An isolating transformer of 1,650 VA needs its supply-side winding, for 200, 208 or 230 V at 50 or 60 Hz. It is wound on an insulating tube, 68 x 73 mm outside with 3.5 mm corner radii, round a core leg of 64 x 66 mm that is to work at about 1.2 T on 50 Hz. Margin tape fills the ends of the tube and leaves 76 mm of height, centred on the leg.

The tube stands 30 mm from the core's outer legs, and the barrier, secondary and wrap that follow take 14 mm of that. All leads leave at the top, at the back. Full load draws 8.7 A at 200 V, all day, in still air at up to 40 °C, so current density must stay below 3 A/mm². A lasting overload may bring the coil to an estimated 160 °C. The yearly need is 100.

Turns follow from the flux: 230 V / (4.44 x 50 Hz x 0.004224 m² x 1.2 T) gives 204. Taps at 177 and 185 turns keep nearly the same volts per turn at 200 and 208 V.

The wire is enamelled copper of 2.0 mm, or 3.14 mm², which carries 8.7 / 3.14 = 2.8 A/mm². Wire of 1.9 mm would carry 3.1 A/mm², over the limit of 3. Enamel and layer paper are class H, good for 180 °C.

Five layers would need 41 turns side by side, or 82 mm of bare wire in 76 mm of height. Six layers of 34 fit. An even number also brings the end back to the top, where the winding starts, and both taps fall in the outermost layer.

The band is 14.5 mm thick: 12 mm of copper, 0.65 mm for five papers of 0.13 mm, 1 mm for the taps' flat lead-outs, and the rest for enamel and uneven winding. That makes it 97 x 102 mm outside, with 18 mm corner radii.

The part in CadQuery (millimetres):

```python
"""Primary."""

import cadquery as cq

TONGUE = 64
STACK = 66
WEDGE_T = 2
EYE_W, EYE_D, EYE_R = TONGUE + 1, STACK + 2 * WEDGE_T, 2
COIL_H = 90
MARGIN = 7  # tape that holds the end turns: 15 of creepage round each end of the barrier
WINDING_H = COIL_H - 2 * MARGIN
TUBE = 1.5
PRIMARY = 16


def rounded_block(build, height):
    return (
        cq.Workplane("XY")
        .box(EYE_W + 2 * build, EYE_D + 2 * build, height)
        .edges("|Z")
        .fillet(EYE_R + build)
    )


def coil_ring(inner, outer, height):
    return rounded_block(outer, height).cut(rounded_block(inner, height))


result = coil_ring(TUBE, PRIMARY, WINDING_H)
```
